- Visible strip round the front of a delivery robot, between its base and its doors. It closes the gap under the lower door against splashes and sight.
- Datum: deck top, at the robot's centre; z up, front toward −y.
- Skin: 400 × 490 in plan, corners of radius 80. The sill follows it round the front and both front corners.
- Deck: M4 threads at x 0 and ±120, y −198.
- Base shells: top edge at z −0.8.
- Lower door: its face runs 12 inside the skin, and its bottom edge stops at z 8.
- Upper door: runs flush with the skin and comes down to z 13.
- Compartment front: underside at z 9.6, over the deck threads; its flange starts at y −173.
- Wiped daily with disinfectant.
- 1,000 a year.

The strip bends round two corners and is seen from above, so I mould it in ABS and paint it like the skin.

Its section is a step. The floor lies at z 7, 1 mm under the lower door. In front a rim rises to z 9.5, so it overlaps the door's foot by 1.5 mm with a gap of 0.9 to 1.05 mm between them. That makes a small labyrinth without a rubbing seal. The upper door stops 3.5 mm above the rim.

The underside is hollow, which leaves a 3 mm floor and 3 mm outer walls. Three bosses and six short ribs stand on the deck. The outer and rear walls come down to z 0.2, which leaves 1 mm above the base shells in front and 0.2 mm above the deck behind. Walls that ended at z 2 would leave a straight 2 mm slot under the sill and let splashes in over the deck.

M4 button heads on the floor end at z 9.2, just under the compartment front. That hides them, but the sill has to go on first. The mould opens upward, with 0.6° of draft on the outside.

The part in FreeCAD (millimetres):

```python
"""Sill. Heights count from the robot's floor: the deck top, z 0 in the brief, lies at 270 here."""

import math

import FreeCAD as App
import Part
from FreeCAD import Vector

HALF_W, HALF_D, CORNER = 200, 245, 80  # plan of the cabinet
WALL, RIB = 3, 1.8  # all mouldings
DRAFT = math.tan(math.radians(0.6))
DECK_TOP = 270
SILL_LOW, SILL_TOP, SILL_END = 270.2, 279.5, -173.5  # the lower edge lies just over the deck, against splashes
DOOR_STEP = 12  # the lower door lies this far inside the upper
SILL_SCREWS = [(x, -198) for x in (-120, 0, 120)]
CLEAR = {3: 3.4, 4: 4.5, 5: 5.5, 6: 6.6}  # clearance holes


def block(x0, x1, y0, y1, z0, z1):
    return Part.makeBox(x1 - x0, y1 - y0, z1 - z0, Vector(x0, y0, z0))


def rectangle(at, w, h, r=0):
    """A level rectangle about a point, with round corners if r is given."""
    x, y = w / 2 - r, h / 2 - r
    if not r:
        corners = [(-x, -y), (x, -y), (x, y), (-x, y), (-x, -y)]
        return Part.makePolygon([at + Vector(px, py, 0) for px, py in corners])

    def side(x0, y0, x1, y1):
        return Part.makeLine(at + Vector(x0, y0, 0), at + Vector(x1, y1, 0))

    def corner(cx, cy, angle):
        return Part.makeCircle(r, at + Vector(cx, cy, 0), Vector(0, 0, 1), angle, angle + 90)

    return Part.Wire([
        side(x + r, -y, x + r, y),
        corner(x, y, 0),
        side(x, y + r, -x, y + r),
        corner(-x, y, 90),
        side(-x - r, y, -x - r, -y),
        corner(-x, -y, 180),
        side(-x, -y - r, x, -y - r),
        corner(x, -y, 270),
    ])


def pad(at, w, h, length, r=0, slope=DRAFT):
    """A rectangle that narrows by its draft along z, downwards if the length is negative; a negative slope widens it."""
    wires = []
    for step in (0, length):
        less = abs(step) * slope
        wires.append(rectangle(at + Vector(0, 0, step), w - 2 * less, h - 2 * less, r - less if r else 0))
    return Part.makeLoft(wires, True, True)


def column(inset, z0, z1, slope):
    """The plan of the cabinet, so far inside its skin."""
    return pad(Vector(0, 0, z0), 2 * (HALF_W - inset), 2 * (HALF_D - inset), z1 - z0, CORNER - inset, slope)


SILL_FLOOR = SILL_TOP - 2.5


def sill_body():
    points = [(-250, 260), (SILL_END + 0.1, 260), (SILL_END - 0.2, 290), (-250, 290), (-250, 260)]
    outline = Part.makePolygon([Vector(-210, y, z) for y, z in points])
    front = Part.Face(outline).extrude(Vector(420, 0, 0))
    body = column(0.3, SILL_LOW, SILL_TOP, DRAFT).common(front)
    return body.cut(column(DOOR_STEP - 0.8, SILL_FLOOR, SILL_TOP + 1, -0.1))  # the lower door stands behind the rim


sill = sill_body()
hollow = column(0.3 + WALL, SILL_LOW - 1, SILL_FLOOR, DRAFT).cut(
    column(DOOR_STEP - 0.8 - WALL, SILL_FLOOR - WALL, SILL_TOP, -0.1)
)
sill = sill.cut(hollow.common(block(-210, 210, -250, SILL_END - WALL, 260, 290)))
for x, y in SILL_SCREWS:  # bosses and feet on the deck
    boss = Part.makeCone(9 / 2, 9.2 / 2, 5, Vector(x, y, DECK_TOP))
    feet = [
        pad(Vector(x + dx, y - 10, SILL_FLOOR - 2), RIB, 42, -(SILL_FLOOR - 2 - DECK_TOP))
        for dx in (-14, 14)
    ]
    sill = sill.multiFuse([boss] + feet)
    sill = sill.cut(Part.makeCylinder(CLEAR[4] / 2, 20, Vector(x, y, 265)))

result = sill.removeSplitter()
Part.show(result)
```
